The table of a linear stage has to ride 18 mm above its guide blocks to clear a bearing block. One bar on each side fills that height. The datum is the rail's middle, midway between its two guide blocks, at their top faces.

- Guide blocks: 34 wide, 61.4 long, centres at ±37.5 along the rail; M4 threads on a 26 x 26 square in each. Screws come down through table and bar.
- The blocks slide freely until screwed, so something must bring them under the holes. The two rows must not be wedged sideways.
- Table: underside at 18, 150 long, outer edge 18 from the rail's middle. It locates on two 3 mm dowels standing 5 up, at ±37.5 on the rail's line.
- A nut housing passes 17.5 inward of the rail's middle.
- Up to 2,330 N on each guide block.
- 1,200 a year, two to a stage, equal in height.

Height is the size that matters, so both bars of a stage are milled one after the other on the same offsets. They are 6061-T6, 150 x 35 x 18 mm, left bright. The inner side stops 17 mm from the rail's middle, 0.5 mm short of the nut housing.

Two features below the bar find the guide blocks. A lip 2 mm deep runs along the outer edge, 17.2 mm from the rail's middle. It leaves 0.2 mm beside the 34 mm blocks, so the rows are guided but not wedged. A tooth 13.5 mm long fits the 13.6 mm gap between the blocks; pushed up to it, they lie under the screw holes.

Eight 4.5 mm holes pass the M4 screws. Two reamed holes in the top hold the 3 mm dowels, pressed in 7 mm deep. The lip is only 0.8 mm thick and guides assembly; it carries no load.

The part in build123d (millimetres):

```python
"""Spacer bar. The origin lies over the rail's middle; the outer side is +y."""

from build123d import *

BREAK = 0.3  # lead-in on dowel holes
CLEAR = {3: 3.4, 4: 4.5, 5: 5.3, 6: 6.6, 8: 9}
DOWEL_D = 3
DOWEL_IN = 7
DOWEL_PRESS = 0.02
DOWEL_ROOM = 1.5  # depth past a dowel's end
CELL = 30  # pitch of the slots in the stage's base; the rails stand over the outer ones
CELL_YS = [CELL * k for k in (-1.5, -0.5, 0.5, 1.5)]
RAIL_Y = CELL_YS[-1]
GUIDE_W = 34
GUIDE_STEEL, GUIDE_CAP, GUIDE_SEAL = 39.4, 8.5, 2.5  # lengths along the rail
GUIDE_L = GUIDE_STEEL + 2 * (GUIDE_CAP + GUIDE_SEAL)
GUIDE_HOLES = 26
GUIDE_THREAD = 4
GUIDE_PITCH = 75  # from block to block along a rail
TABLE_L = 150
TABLE_W = 126
SPACER_W, SPACER_T = 35, 18
SPACER_Y = (TABLE_W - SPACER_W) / 2
LIP_H, LIP_PLAY = 2, 0.2  # the lips under the two bars pilot the table over the guide blocks, and leave it room to find the screw's line
LIP_Y = GUIDE_W / 2 + LIP_PLAY  # from the rail's middle
TOOTH_PLAY = 0.05
TOOTH_W, TOOTH_L = GUIDE_PITCH - GUIDE_L - 2 * TOOTH_PLAY, 21.5  # a tooth under each bar sets its two blocks along the rail
GUIDE_XS = [-GUIDE_PITCH / 2, GUIDE_PITCH / 2]
SPACER_HOLES = [(x + i * GUIDE_HOLES / 2, j * GUIDE_HOLES / 2) for x in GUIDE_XS for i in (-1, 1) for j in (-1, 1)]  # about the rail
UP = (Align.CENTER, Align.CENTER, Align.MIN)
DOWN = (Align.CENTER, Align.CENTER, Align.MAX)


def dowel_hole(d, depth):
    """The cutter for a dowel's hole with its lead-in, from z = 0 down."""
    with BuildPart() as hole:
        Cylinder(d / 2, depth + DOWEL_ROOM, align=DOWN)
        Cone(d / 2, d / 2 + BREAK, BREAK, align=DOWN)
    return hole.part


dowel_seat = dowel_hole(DOWEL_D - DOWEL_PRESS, DOWEL_IN)
with BuildPart() as bar:
    with Locations((0, SPACER_Y - RAIL_Y)):
        Box(TABLE_L, SPACER_W, SPACER_T, align=UP)
    with BuildSketch():
        with Locations((0, LIP_Y)):
            Rectangle(TABLE_L, TABLE_W / 2 - RAIL_Y - LIP_Y, align=(Align.CENTER, Align.MIN))
        with Locations((0, SPACER_Y - SPACER_W / 2 - RAIL_Y)):
            Rectangle(TOOTH_W, TOOTH_L, align=(Align.CENTER, Align.MIN))
    extrude(amount=-LIP_H)
    with Locations((0, 0, SPACER_T)):
        with Locations(*SPACER_HOLES):
            Hole(CLEAR[GUIDE_THREAD] / 2)
        with GridLocations(GUIDE_PITCH, 0, 2, 1):
            add(dowel_seat, mode=Mode.SUBTRACT)

result = bar.part
```
